Pupils must lift the robot's battery out without pulling on its wires, charge it, and put it back. The pack stays in this holder all the while. Quantity 200 a year.

Datum: the floor of the battery bay, in its middle; x left, y rear, z up. The bay is 50.7 × 14.5 mm inside and 14 high. The pack is 46 × 13 × 20 mm and weighs 22 g. Its lead, three wires of 1.3 mm, leaves the left end 15 mm above the pack's underside. A foam pad, 30 × 8 × 3, is stuck on top of the pack and should be squeezed by about a third.

The head's rim is at z 55.6, and the fingers need something to grip above it. The closed lid's underside is at z 61.2 and should keep the holder down. A sensor plug hangs 9 mm in front of the bay's middle, above the bay.

Lifting calls for a handle nearly 40 mm above the pack, and a closed box would only add weight. So this is an open frame with a stem. The frame is 50.2 mm wide and 14 deep, with 1.6 mm walls and a 2 mm top bar, and drops into the bay with 0.25 mm a side.

The pack is pushed in from the front. Above it is a 2 mm gap for the 3 mm foam, which is squeezed by a third and holds the pack by friction. A small ramp at the front edge presses the foam down on the way in. A notch in the left end, open to the front, lets the lead go in with the pack.

The stem is 2 mm thick, flared where it meets the frame, and ends in a grip 16 mm wide. The grip's top at z 60.9 is 5.3 mm above the rim and 0.3 mm under the lid.

It is PLA, printed lying on its rear face. Frame and stem then run along the layers, so a tug on the grip doesn't part them.

The model, in OpenSCAD:

```openscad
// Battery holder. A frame round the pack, with a stem and a grip that stands above the head's rim. The pack is pushed in from the front, and is charged in it.

$fn = 96;

RUN_PLAY = 0.3;
FLOOR = 2;
BASE_Z = 52.4;
BASE_H = 25;
HEAD_H = 32.6;
SEAM_Z = BASE_Z + BASE_H;
TOP_Z = SEAM_Z + HEAD_H;
LID_SKIRT = 2.2;
LID_BEVEL = 5;
LID_T = 1.6;
BATTERY = [46, 13, 20];
BATTERY_PLAY = 0.5;
BATTERY_LEAD_Z = 15;
PAD = [30, 8, 3];
PAD_GAP = 2;  // the foam is squeezed by a third
HOLDER_WALL = 1.6;
HOLDER_BAR = 2;
HOLDER_KNEE = 6;
HOLDER_NOTCH = 6;
GRIP_W = 16;
HOLDER_X = BATTERY[0] / 2 + BATTERY_PLAY + HOLDER_WALL;
HOLDER_D = BATTERY[1] + 2 * BATTERY_PLAY;
HOLDER_Z = BASE_Z + FLOOR;
HOLDER_H = TOP_Z + LID_SKIRT + LID_BEVEL - LID_T - RUN_PLAY - HOLDER_Z;  // it ends just under the lid, which keeps it down
BATTERY_CORE = 1.3;
eps = 0.01;

window_h = BATTERY[2] + PAD_GAP;
ceiling = HOLDER_WALL + window_h;
lead_z = HOLDER_WALL + BATTERY_LEAD_Z;
shoulder = ceiling + HOLDER_BAR;
stem = HOLDER_BAR / 2;
ramp_d = 2;
ramp_h = PAD[2] - PAD_GAP;

half = [
    [HOLDER_X - 1, 0],
    [HOLDER_X, 1],
    [HOLDER_X, shoulder - 1],
    [HOLDER_X - 1, shoulder],
    [stem + HOLDER_KNEE, shoulder],
    [stem, shoulder + HOLDER_KNEE],
    [stem, HOLDER_H - HOLDER_BAR - 1],
    [stem + 1, HOLDER_H - HOLDER_BAR],
    [GRIP_W / 2, HOLDER_H - HOLDER_BAR],
    [GRIP_W / 2, HOLDER_H]
];

module frame() {
    difference() {
        polygon(concat(half, [for (i = [len(half) - 1 : -1 : 0]) [-half[i][0], half[i][1]]]));
        translate([-(HOLDER_X - HOLDER_WALL), HOLDER_WALL])
            square([2 * (HOLDER_X - HOLDER_WALL), window_h]);
    }
}

// a ramp that presses the foam down as the pack goes in
module ramp() {
    rotate([90, 0, 90])
        linear_extrude(PAD[0] + 2, center = true)
            translate([-HOLDER_D / 2, ceiling])
                polygon([
                    [-ramp_d * eps, -ramp_h * eps],
                    [ramp_d * (1 + eps), -ramp_h * eps],
                    [-ramp_d * eps, ramp_h * (1 + eps)]
                ]);
}

// for the pack's lead
module lead_notch() {
    translate([BATTERY[0] / 2, -HOLDER_D / 2 - eps, lead_z - HOLDER_NOTCH / 2])
        cube([HOLDER_X - BATTERY[0] / 2 + eps, HOLDER_D / 2 + BATTERY_CORE + eps, HOLDER_NOTCH]);
}

difference() {
    rotate([90, 0, 0])
        linear_extrude(HOLDER_D, center = true)
            frame();
    ramp();
    lead_notch();
}
```
